- Closes one side of a drone's electronics bay against pesticide mist.
- Stands upright between two plates whose faces are 40 mm apart. The upper is 2 mm thick, the lower 2.5 mm.
- Both plates have two slots for it, 22.2 x 2.2 mm with round ends, centred 42 mm either side of the wall's middle.
- Metal arm clamps stand at both ends, 134 mm apart at the wall's inner face. Sealant fills the joints all round.
- Nothing may stand above the upper plate.
- The plates are held apart by other pieces, so the wall carries no load.
- 1,200 a year.

With no load to carry, the wall only has to fill its opening and stay put until the sealant sets. It is routed from 2 mm phenolic laminate, which drops into the 2.2 mm slots.

The panel is 132 x 39.7 mm. The 0.3 mm missing in height lets the plates seat on their own supports and not on the wall, and the gap of a millimetre or more at each end takes sealant. Two tabs, 20 mm long, enter each plate and locate the wall without screws. Over the tabs it is 44 mm high, so with the wall down on the lower plate they end 0.15 mm below the top of the upper plate and 0.35 mm inside the lower. It has to rest there until the sealant sets: pushed up against the upper plate, its tabs would stand 0.15 mm above it.

A router can't cut a sharp inside corner. A 2 mm relief hole on each side of a tab takes the corner away, and the long edge can sit down on the plate.

CAD program (FreeCAD, mm):

```python
"""Side wall."""

import FreeCAD as App
import Part
from FreeCAD import Vector

PLATE_GAP = 40
UPPER_THICK = 2
WALL_LENGTH = 132
WALL_THICK = 2
WALL_PLAY = 0.3
TAB_X = 42
TAB_LENGTH = 20
TAB_RELIEF = 1
hole = 0

height = PLATE_GAP - WALL_PLAY
edge_y = height / 2
tab_y = PLATE_GAP / 2 + UPPER_THICK

edges = []
last = Vector(WALL_LENGTH / 2, -edge_y, 0)
for side in (1, -1):
    # One end and one long edge with its two tabs, counterclockwise
    corner = Vector(side * WALL_LENGTH / 2, side * edge_y, 0)
    edges.append(Part.LineSegment(last, corner).toShape())
    last = corner
    for x in (TAB_X, -TAB_X):
        right = x + TAB_LENGTH / 2
        left = x - TAB_LENGTH / 2
        p = [
            Vector(side * px, side * py, 0)
            for px, py in (
                (right + 2 * TAB_RELIEF, edge_y),
                (right + TAB_RELIEF, edge_y - TAB_RELIEF),
                (right, edge_y),
                (right, tab_y),
                (left, tab_y),
                (left, edge_y),
                (left - TAB_RELIEF, edge_y - TAB_RELIEF),
                (left - 2 * TAB_RELIEF, edge_y),
            )
        ]
        edges += [
            Part.LineSegment(last, p[0]).toShape(),
            Part.Arc(p[0], p[1], p[2]).toShape(),
            Part.LineSegment(p[2], p[3]).toShape(),
            Part.LineSegment(p[3], p[4]).toShape(),
            Part.LineSegment(p[4], p[5]).toShape(),
            Part.Arc(p[5], p[6], p[7]).toShape(),
        ]
        last = p[7]
    corner = Vector(-side * WALL_LENGTH / 2, side * edge_y, 0)
    edges.append(Part.LineSegment(last, corner).toShape())
    last = corner

panel = Part.Face(Part.Wire(edges)).extrude(Vector(0, 0, WALL_THICK))
if hole:
    panel = panel.cut(Part.makeCylinder(hole / 2, WALL_THICK))

result = panel
Part.show(result)
```
